- Closes the lower end of a 63 mm air cylinder and stops its piston.
- Datum: the gripper's base face, which bolts flat on an adapter, and the axis. Nothing may stand below it.
- Body: recess Ø82.4, 4.2 deep; then Ø65.2 up to 6.4, tapering to the bore at 8.6. M4 threads on Ø72 at 0, 55, 105, 155, 205, 255, 305°.
- Seal: O-ring 62.5 × 1.5, squeezed radially.
- Two air galleries open in the recess floor at x 34.8, y ±14. Each has an O-ring 3 × 1.5 in a seat 1.2 deep, and needs a lid.
- Piston hub, Ø26 with a Ø13 hole, lands 7 above the datum.
- Two switch slots run past at x −39.5 and must stay open.
- Loads: 10 bar, or 2,920 N from the piston.
- 600 a year.

The piston's landing is the harder load. As a ring load on a disc held at the screw circle, 2,920 N bends a 6.8 mm cap to about 60 MPa, which 6061-T6 carries easily. The cap is turned in two chuckings, then milled flat on one side, drilled, countersunk and anodised.

The Ø82.34 flange centres it with 0.06 mm of play. At 4 mm thick it sits 0.2 inside the base face, so the adapter never touches it. The same flange presses the two small O-rings and shuts the galleries.

The spigot is Ø62.9, which leaves the main O-ring 1.15 mm, a squeeze of 0.35. A small bead, Ø64, keeps the ring on the spigot while the cap goes in.

A flat 39.2 from the axis clears the switch slots by 0.3. It has to face them, and the uneven screw spacing lets the cap go on only that way.

CAD program (build123d, mm):

```python
"""Base cap; z = 0 is its outer face, which sits 0.2 above the gripper's base face."""

from math import cos, radians, sin
from build123d import *

PLAY = 0.06
EDGE = 0.3
FLAT_X = 44
CAP_SEAT_D, CAP_SEAT_Z = 82.4, 4.2
SWITCH_DEPTH = 4.5
PISTON_Z = 7
CAP_D = CAP_SEAT_D - PLAY  # the flange centres the cap in the body
FLANGE_T, SPIGOT_D = 4, 62.9
BEAD_D, CAP_GROOVE_W = 64, 2.15  # a bead on the spigot keeps the O-ring on it
CAP_Z = CAP_SEAT_Z - FLANGE_T
CAP_H = PISTON_Z - CAP_Z
CAP_FLAT_X = FLAT_X - SWITCH_DEPTH - EDGE  # clears the switch slots
CAP_SCREW_R, CAP_SCREW_ANGLES = 36, (0, 55, 105, 155, 205, 255, 305)  # uneven, so that it fits one way only
CAP_HOLE_D = 4.5
CAP_SINK_D = 9.16


def polar(radius, angles, turn=0):
    """Points on a circle, for a piece that stands turned by turn."""
    return [(radius * cos(radians(a - turn)), radius * sin(radians(a - turn))) for a in angles]


def facing(z, way):
    """A level face that looks up (1) or down (-1), with the piece's own x."""
    return Plane((0, 0, z), x_dir=(1, 0, 0), z_dir=(0, 0, way))


def mirrored(points):
    """Plan points as they lie on a face that looks down."""
    return [(x, -y) for x, y in points]


r, spigot, bead, bead_z = CAP_D / 2, SPIGOT_D / 2, BEAD_D / 2, FLANGE_T + CAP_GROOVE_W
with BuildPart() as cap:
    with BuildSketch(Plane.XZ):
        Polygon((0, 0), (r - EDGE, 0), (r, EDGE), (r, FLANGE_T - EDGE), (r - EDGE, FLANGE_T), (spigot, FLANGE_T),
                (spigot, bead_z), (bead, bead_z), (bead, CAP_H - EDGE), (bead - EDGE, CAP_H), (0, CAP_H), align=None)
    revolve(axis=Axis.Z)
    split(bisect_by=Plane.YZ.offset(-CAP_FLAT_X), keep=Keep.TOP)
    with Locations(facing(0, -1)):
        with Locations(*mirrored(polar(CAP_SCREW_R, CAP_SCREW_ANGLES))):
            CounterSinkHole(CAP_HOLE_D / 2, CAP_SINK_D / 2, counter_sink_angle=90)

result = cap.part
```
